- Upright body of the pedestal between a robot and its carriage. It is welded between two level ring flanges.
- Datum: the common vertical axis and the top of the lower flange. The upper flange's underside is 440 mm higher.
- Both flanges have a Ø700 bore and a bolt circle of Ø920. Below, M20 screw heads of Ø30 must be reached with a key from outside the body. Above, the ends of M24 bolts project 25 mm under the flange.
- Load: 14.5 kN of weight and 14 kNm of tilting in use; 24 kNm for an instant when the robot hits a stop.
- Stiffness: its bending may move the tool, 2.93 m from the axis, by 0.1 mm at most.
- 60 a year.

Stiffness rules here, and a round tube is equally stiff whichever way the robot points. Stiffness grows with the cube of the diameter, so I make the tube as wide as the screws allow.

At Ø780 with a 12 mm wall the second moment is about 2.1 × 10⁹ mm⁴. 14 kNm over 440 mm tilts the top by 0.000014 rad, or 0.04 mm at the tool. A Ø400 tube of the same wall would give 0.31 mm. Even 24 kNm causes only about 4 N/mm².

The screw heads start 55 mm outside the tube, so a key fits, and the bolt ends hang clear of it. Inside, the wall stands 28 mm outside the flange bores.

At this diameter the tube is made from sheet: S235, laser-cut, rolled and closed with one seam weld. The ends are plain.

CAD program (FreeCAD, mm):

```python
"""Riser shell. z = 0 is the underside of the lower flange, so the shell starts at z = 30, on the flange's top."""

import FreeCAD as App
import Part
from FreeCAD import Vector

RISER_D, RISER_WALL, RISER_H, RISER_FLANGE = 780, 12, 500, 30

base = Vector(0, 0, RISER_FLANGE)
height = RISER_H - 2 * RISER_FLANGE

shell = Part.makeCylinder(RISER_D / 2, height, base)
bore = Part.makeCylinder(RISER_D / 2 - RISER_WALL, height, base)

result = shell.cut(bore)
Part.show(result)
```
